Live 66.6 V bars and a power board lie in an open tray behind a drone's battery, and this lid keeps spray off them and anchors the battery's latch. In mm behind the aircraft's middle, across, and up from the tray's underside: the rim runs from 332 to 490, up to ±153 wide, at height 66.7; M4 bosses stand at (404, ±122) and (448, ±122), height 68.7; leads inside rise to 115, but only behind 419. A 3 mm foam gasket lies on the rim, and each M4 screw has a sealing washer, 7 x 1, under its head. The battery's socket, 28 x 90 and floating 1.5 each way, comes up at 357 with its top at 143, and the battery's head passes at 146. A shoulder round the socket, 38 x 102 with its top at 138.5, floats with it and carries a 3 mm foam gasket of the same outline, that seals against the lid's underside. A latch 28 wide pivots on a 5 mm pin at 390, height 136, over a 10 mm spring standing at 411, height 113. A rebound pulls the latch up with 196 N; 3,000 are needed yearly.

The lid is both an enclosure for live parts and a structural anchor. PC-ABS V0 insulates, resists flame and takes knocks. Sheet metal over bare bars would be a risk, and couldn't form the latch's seat in one piece.

Walls are 2.5 mm. The front steps up to 143 mm to meet the socket, 3 mm under the battery's head, and the rest of the roof stays at 128 mm. The socket's opening is enlarged by its 1.5 mm float, and the roof squeezes the socket's gasket from 3 to 2 mm to shut that gap. But the step's sloping back, whose inside is at 376.6 at the shoulder's height, leaves only 0.6 mm behind the shoulder's edge at 376, so the backward float is 0.9 mm short. Across the shoulder, that slope must be thinned from inside, from 2.5 to 1.7 mm, which gives the full 1.5.

The latch's pin sits in two cheeks on the roof. Right behind it, two ribs 16 mm deep run under the roof out to the screws' line, and carry the 196 N there instead of letting the roof flex. A pull test should confirm them. The four screws go down deep wells onto the bosses, and so also set the gasket's squeeze. The wells open upward inside the gasket, so no screw may go in without its sealing washer. A cup in the roof holds the spring. Only the pin's hole is drilled and reamed.

The part in CadQuery (millimetres):

```python
"""Rear cover, drawn where it stands in the aircraft: z counts from the ground, and the tray's underside is at z = 547."""

import math
import cadquery as cq

FRAME_Z = 547
BEAM_H = 70
BEAM_WALL = 3
SPIGOT_PLAY = 0.3
FRAME_RIM = BEAM_H - BEAM_WALL - SPIGOT_PLAY
COVER_BOLTS = [(x, y) for x in (404, 448) for y in (-122, 122)]
FOAM_GAP = 2
LID_SEAT = FRAME_RIM + FOAM_GAP
SOCKET_X = 358
SHELL_WALL = 2.5
COVER_Z, COVER_TOP = FRAME_Z + LID_SEAT, 690
SOCKET_FLOAT = 1.5
INSIDE_R, RIB_R = 1.4, 0.7  # of the mouldings' inside corners: half a wall, and a quarter at the roots of ribs
SIDES = (1, -1)


def tan(degrees):
    return math.tan(math.radians(degrees))


def slab(centre, size, z1, draft, r=0):
    """A rectangle with corner radius r about centre, carried on to z1 and narrowing by draft."""
    height = z1 - centre[2]
    inset = abs(height) * tan(draft)
    first = cq.Sketch().rect(*size)
    last = cq.Sketch().rect(size[0] - 2 * inset, size[1] - 2 * inset)
    if r:
        first = first.vertices().fillet(r)
        last = last.vertices().fillet(r - inset)
    return cq.Workplane(origin=centre).placeSketch(first, last.moved(cq.Location(cq.Vector(0, 0, height)))).loft(ruled=True)


def post(x, y, d, z0, z1, draft):
    """A round boss or pin of diameter d at z0, narrowing toward z1."""
    height = abs(z1 - z0)
    foot = cq.Plane(cq.Vector(x, y, z0), cq.Vector(0.6, 0.8, 0), cq.Vector(0, 0, math.copysign(1, z1 - z0)))
    return cq.Solid.makeCone(d / 2, d / 2 - height * tan(draft), height).moved(cq.Location(foot))


def is_inside_corner(edge, solid, least=10):
    """Whether an edge is a sharp inside one, at which the faces turn by least degrees or more."""
    faces = edge.ancestors(solid, "Face").Faces()
    if len(faces) != 2:
        return False
    middle = edge.positionAt(0.5)
    a, b = (face.normalAt(middle) for face in faces)
    return math.degrees(a.getAngle(b)) > least and solid.isInside(middle + (a - b).normalized() * 0.01)


def fillet_inside(body, r):
    """Rounds all sharp inside edges of a body."""
    body = body.solids()
    solid = body.val()
    return body.edges().filter(lambda edge: is_inside_corner(edge, solid)).fillet(r)


def faceted(radius, wall, side, front, plan=()):
    """A body of flat facets with rounded edges, or the room in it. side (x, z), front (y, z) and plan (x, y) are chains of its outlines,
    counterclockwise; front and plan are mirrored about y = 0. The facets of plan have 2 degrees of draft from COVER_Z up."""
    facets = [((x, 0, z), (z1 - z, 0, x - x1)) for (x, z), (x1, z1) in zip(side, side[1:])]
    for s in SIDES:
        facets += [((0, s * y, z), (0, s * (z1 - z), y - y1)) for (y, z), (y1, z1) in zip(front, front[1:])]
        facets += [
            ((x, s * y, COVER_Z), (y1 - y, s * (x - x1), math.hypot(x1 - x, y1 - y) * tan(2)))
            for (x, y), (x1, y1) in zip(plan, plan[1:])
        ]
    core = cq.Workplane(origin=(400, 0, 640)).box(400, 400, 400)
    for point, normal in facets:
        plane = cq.Plane(cq.Vector(*point), None, cq.Vector(*normal))
        core = core.cut(cq.Workplane(plane).workplane(offset=-radius).rect(2000, 2000).extrude(1000))
    # the outer skin of the shell around the core bounds the whole body
    skins = core.solids().shell(radius - wall).shells().vals()
    outer = max(skins, key=lambda skin: skin.BoundingBox().DiagonalLength)
    return cq.Workplane(obj=cq.Solid.makeSolid(outer))


LATCH_AT = (390, 683)
BATTERY_LATCH_HALF = 14
LATCH_REST = 679
COVER_ROOF, CATCH_SPRING_X, CATCH_SPRING_Z, CATCH_SPRING = 675, 411, 660, (10, 1.1, 10, 31, 42)  # outside, wire, coils, fitted and free length: 10 N at the tail
SOCKET_GASKET = (-15, 13, -45, 45, 3)  # its inside: x, y and corner radius


def cover_body(wall):
    z = COVER_Z - 20
    main = faceted(
        5,
        wall,
        side=[(335, z), (490, z), (488, 658), (474, COVER_ROOF), (337, COVER_ROOF), (335, z)],
        front=[(149, z), (147, 657), (132, COVER_ROOF)],
        plan=[(490, 141), (482, 149)],
    )
    crest = faceted(
        5,
        wall,
        side=[(332, z), (391, z), (389, 668), (377, COVER_TOP), (334, COVER_TOP), (332, z)],
        front=[(153, z), (150, 668), (134, COVER_TOP)],
    )
    return main.union(crest)


(x, z), y, under, reach = LATCH_AT, BATTERY_LATCH_HALF + 0.3, COVER_ROOF - SHELL_WALL, COVER_BOLTS[1][1]


def latch_cheek(s):
    """The battery latch's cheek on side s, drawn from its inner face outward and narrowing upward."""
    profile = (
        cq.Sketch()
        .polygon([(COVER_ROOF - 1, x - 12), (z + 6.5, x - 9), (z + 6.5, x + 5), (COVER_ROOF - 1, x + 14), (COVER_ROOF - 1, x - 12)])
        .vertices(">X")
        .fillet(5)
    )
    foot, top = COVER_ROOF - 1, z + 8
    sections = [
        cq.Wire.makePolygon(
            [
                (360 + inset, s * (y + inset), height),
                (420 - inset, s * (y + inset), height),
                (420 - inset, s * (y + 5 - inset), height),
                (360 + inset, s * (y + 5 - inset), height),
            ],
            close=True,
        )
        for height, inset in ((foot, 0), (top, (top - foot) * tan(0.6)))
    ]
    return (
        cq.Workplane("ZX", origin=(0, s * (y - 1), 0))
        .placeSketch(profile)
        .extrude(s * 7)
        .intersect(cq.Workplane(obj=cq.Solid.makeLoft(sections, True)))
    )


# Outside, open at COVER_Z
cover = cover_body(0).cut(cq.Workplane(origin=(400, 0, COVER_Z)).rect(400, 400).extrude(-100))

# Cheeks of the battery latch, and its rest
cheeks = cq.Workplane().newObject([latch_cheek(s).solids().val() for s in SIDES])
cover = cover.union(cheeks)
cover = cover.union(slab((x - 6.35, 0, COVER_ROOF - 1), (5.3, 2 * (y - 3)), LATCH_REST, 1, r=1))
cover = fillet_inside(cover, RIB_R)

# Room inside, with the screw posts and the spring's cup
cover = cover.cut(cover_body(SHELL_WALL))
for at in COVER_BOLTS:
    cover = cover.union(post(*at, 14, COVER_Z, COVER_ROOF - 1, -1))
cover = cover.union(post(CATCH_SPRING_X, 0, 16, COVER_ROOF - 1, CATCH_SPRING_Z - SHELL_WALL, 1.5))
cover = fillet_inside(cover, INSIDE_R)

# Two ribs under the roof take the battery latch's pull out to the screws.
tip = 1 - 16 * tan(0.6)
section = (
    cq.Sketch()
    .polygon([
        (under + 1, 2), (under, 2), (under, 1), (under - 16, tip),
        (under - 16, -tip), (under, -1), (under, -2), (under + 1, -2), (under + 1, 2),
    ])
    .vertices(cq.selectors.BoxSelector((under - 0.5, -1.5, -1), (under + 0.5, 1.5, 1)))
    .fillet(RIB_R)
)
rib = (
    cq.Workplane("ZX", origin=(0, -reach, 0))
    .placeSketch(section)
    .extrude(2 * reach)
    .intersect(slab((0, 0, under + 2), (10, 2 * reach), under - 17, 0.6))
)
for rib_x in (x + 4, x + 11):
    cover = cover.union(rib.translate((rib_x, 0, 0)))

# Screw wells
well_section = (
    cq.Sketch()
    .polygon([
        (0, -1), (2.25, -1), (2.25, SHELL_WALL), (4.7, SHELL_WALL),
        (4.7 + 80 * tan(1), SHELL_WALL + 80), (0, SHELL_WALL + 80), (0, -1),
    ])
    .vertices(cq.selectors.NearestToPointSelector((4.7, SHELL_WALL, 0)))
    .fillet(RIB_R)
)
well = cq.Workplane("XZ").placeSketch(well_section).revolve(360, (0, 0, 0), (0, 1, 0))
for at in COVER_BOLTS:
    cover = cover.cut(well.translate((*at, COVER_Z)))

# Socket opening and the spring's pocket
x0, x1, y0, y1, r = SOCKET_GASKET
cover = cover.cut(
    slab(
        (SOCKET_X + (x0 + x1) / 2, (y0 + y1) / 2, COVER_TOP - 4),
        (x1 - x0 + 2 * SOCKET_FLOAT, y1 - y0 + 2 * SOCKET_FLOAT),
        COVER_TOP + 1,
        -1,
        r=r + SOCKET_FLOAT,
    )
)
cover = cover.cut(post(CATCH_SPRING_X, 0, CATCH_SPRING[0] + 0.6, CATCH_SPRING_Z, 680, -1.5))

# Reamed hole for the latch's pin, through both cheeks
cover = cover.cut(
    cq.Workplane("ZX", origin=(x, -BATTERY_LATCH_HALF - 6, z)).circle(4.96 / 2).extrude(2 * (BATTERY_LATCH_HALF + 6))
)

result = cover
```
